- One of three small push keys above a pipette's display, found by touch through a glove. The user presses with up to 5 N.
- Datum: handle axis at its lower end; x right, z up, depth forward.
- Opening in the handle: corners at x/z 4.4/73.3, 11/73.3, 8.7/83.1 and 3.7/82.6, the top edge slightly arched. The opening's floor lies between depths 11.2 and 12.4. The next opening is 0.9 away.
- The key's face must continue the handle's skin, 14 to 16 deep there.
- Circuit board face at depth 9.4. It carries a snap dome, 4 across and 0.2 high, at x 6.9, z 77.5.
- A 1.5 foam sheet on the board, holed 4.2 round the dome, pushes the key outward; the key must not fall out.
- Ethanol wipes. 10,000 a year.

Foam pushes from behind, so the key needs something to stop it. A flange 0.7 mm thick reaches about 0.37 mm past the opening, behind the floor. It is kept that narrow because the neighbouring opening is only 0.9 mm away. The flange leaves 1.1 mm for the 1.5 mm foam, which is therefore always compressed.

The body has about 0.13 mm of play in the opening and leans in 0.8° towards the front, so it moves freely and leaves the mould. A pip 1.1 mm across ends 0.35 mm from the board: 0.15 mm free, then the dome. It thickens towards its root for strength and release.

PC-ABS is moulded hollow, with a face about 1.5 mm thick and sides about 1 mm, to avoid a solid lump under a visible surface. A bar of 1.9 x 1.2 mm stands 0.3 mm proud for the fingertip.

CAD program (build123d, mm):

```python
"""Right key."""

from functools import cache
from math import cos, hypot, pi, radians, sin, tan
from build123d import *

FRONT = -1
ROWS = [(0, 11.6, 11.6, 11.6, 2, -0.01), (10, 11.9, 13, 12.5, 2.3, 0), (20, 12.3, 14.3, 13.9, 2.7, 0), (30, 13, 15.2, 15.7, 3.1, 0),
        (40, 13.9, 15.7, 17.4, 3.4, 0), (50, 14.7, 16, 18.5, 3.7, 0), (60, 15, 16, 18.8, 3.8, 0), (70, 14.9, 16, 18.7, 3.8, 0),
        (80, 14.4, 15.8, 18.5, 3.6, 0), (88, 14, 15.6, 18.6, 3.2, 0.02), (93, 14.1, 15.7, 19.6, 2.9, 0.05),
        (96.5, 15, 16.4, 21.8, 2.6, 0.08), (99.4, 17, 18, 25, 2.3, 0.1)]
PANEL = [(0, 15.5), (2.6, 16.4), (5.3, 19.8), (7.3, 24.6), (8.7, 29.5), (10.4, 39), (11.5, 49), (12, 60), (11, 73.5), (8.6, 83.6),
         (6.3, 89), (3.5, 93), (0, 94.5)]  # half the outline round window and keys
WINDOW_TOP, KEY_ROW, KEY_SPLIT = 73.3, (82.9, 83.6), (4, 3.1)  # row: at the middle and the ends; split: below and above
POCKET_Y, FLOOR_Y, WEB, KEY_PLAY, KEY_TRAVEL = -12.4, -11.2, 0.9, 0.15, 0.35
FLANGE = 0.7
KEY_DOTS, KEY_DOT_Z, KEY_RIBS = {"left": -7.2, "middle": 0, "right": 7.2}, 76.6, (85.6, 87.2, 88.8)
DOMES = {"left": (-6.9, 77.5), "middle": (0, 77.5), "right": (6.9, 77.5), "eject": (0, 88.3)}
KEY_PIP = 1.1
BOARD_Y = -8.4
BOARD_T = 1


def upright(y):
    """The plane at y, seen from the front: x to the right, z up."""
    return Plane.XZ.offset(-y)


def stand(solid, plane, places, length, mode):
    add([plane.location * Pos(*place) * Rot(180 * (length < 0), 0, 0) * solid for place in places], mode=mode)


def pin(plane, places, d, length, taper=0, mode=Mode.ADD):
    """Round bosses or holes that stand on the plane and narrow by taper."""
    less = abs(length) * tan(radians(taper))
    stand(Solid.make_cone(d / 2, d / 2 - less, abs(length)) if taper else Solid.make_cylinder(d / 2, abs(length)), plane, places, length, mode)


def section(side, z, half, front, rear, fullness, rise):
    """Points on the front or rear half of a rounded section, which leans in from the parting plane."""
    depth, n, rise = (front, fullness, rise) if side == FRONT else (rear, min(fullness, 2.5), min(rise, 0.01))
    points = []
    for k in range(17):
        c, s = cos(k * pi / 16), abs(sin(k * pi / 16))
        r = (abs(c) ** n + s ** n) ** (-1 / n)
        y = depth * r * s
        points.append(((half - y * 0.02 * (n - 1.5)) * r * c, side * y, z - rise * y))
    return points


def lofted(side, rows):
    """A smooth half body through the rows, closed by flat faces."""
    skin = Face.make_surface_from_array_of_points([section(side, *row) for row in rows], tol=0.005, min_deg=3, max_deg=3)
    foot, *seams, top = skin.edges().sort_by(Axis.Z)
    chords = [Edge.make_line(edge @ 0, edge @ 1) for edge in (foot, top)]
    return Solid(Shell([skin, *[Face(Wire(rim)) for rim in ([foot, chords[0]], [top, chords[1]], seams + chords)]])).fix()


@cache
def handle(side, inset=0):
    """One half of the handle's solid shape, inset under its skin."""
    rows = []
    for below, row, above in zip([ROWS[0], *ROWS], ROWS, [*ROWS[1:], ROWS[-1]]):
        sizes = [row[i] - inset * hypot(1, (above[i] - below[i]) / (above[0] - below[0])) for i in (1, 2, 3)]
        rows.append((row[0], *sizes, *row[4:]))
    return lofted(side, rows)


@cache
def panel(grow=0):
    """The pointed oval round window and keys."""
    points = [Vector(*p) for p in PANEL + [(-x, z) for x, z in PANEL[-2:0:-1]]]
    oval = Edge.make_spline(points, periodic=True)
    return Face(Wire([Edge.make_spline([p + oval.tangent_at(p).rotate(Axis.Z, -90) * grow for p in points], periodic=True)]))


def key_outline(name, grow=0):
    """The opening for one key: its share of the panel, less half a web."""
    (middle, ends), (low, high), foot = KEY_ROW, KEY_SPLIT, WINDOW_TOP - WEB / 2
    radius = 9 ** 2 / 2 / (ends - middle)
    with BuildSketch() as share:
        if name == "eject":
            with Locations((0, middle + radius)):
                Circle(radius)
        else:
            left, right = {"left": ((-15, -15), (-low, -high)), "middle": ((-low, -high), (low, high)), "right": ((low, high), (15, 15))}[name]
            Polygon((left[0], foot), (right[0], foot), (right[1], middle + 2), (left[1], middle + 2), align=None)
            with Locations((0, middle + radius)):
                Circle(radius, mode=Mode.SUBTRACT)
        offset(amount=grow - WEB / 2, kind=Kind.INTERSECTION)
        add(panel(grow), mode=Mode.INTERSECT)
    return share.sketch


def raised(outline, y0, y1, taper=0, mode=Mode.ADD):
    """An outline on the front, drawn from y0 forward to y1 and narrowing by taper."""
    face, box = outline.face(), outline.bounding_box()
    far = face.scale(1 - 2 * (y0 - y1) * tan(radians(taper)) / min(box.size.X, box.size.Y), about=box.center())
    if taper:
        add(Solid.make_loft([(upright(y0) * face).outer_wire(), (upright(y1) * far).outer_wire()], ruled=True), mode=mode)
    else:
        extrude(upright(y0) * face, y0 - y1, dir=(0, -1, 0), mode=mode)


name = "right"

with BuildPart() as marks:
    with BuildSketch(upright(POCKET_Y)):
        if name == "eject":
            with Locations(*[(0, z) for z in KEY_RIBS]):
                Rectangle(4.3, 0.7)
        else:
            with Locations((KEY_DOTS[name], KEY_DOT_Z)):
                SlotOverall(1.9, 1.2)
    extrude(amount=8)
    add(handle(FRONT, -0.3), mode=Mode.INTERSECT)
with BuildPart() as hollow:
    raised(key_outline(name, -1.2), FLOOR_Y + 1.2, -20, 1)
    add(handle(FRONT, 1.5), mode=Mode.INTERSECT)
with BuildPart() as key:
    raised(key_outline(name, -KEY_PLAY), FLOOR_Y, -20, 0.8)
    add(handle(FRONT), mode=Mode.INTERSECT)
    raised(key_outline(name, 0.35), FLOOR_Y + FLANGE, FLOOR_Y)
    add(marks.part)
    add(hollow.part, mode=Mode.SUBTRACT)
    pin(upright(BOARD_Y - BOARD_T - KEY_TRAVEL), [DOMES[name]], KEY_PIP, 4.85, -2.5)

result = key.part
```
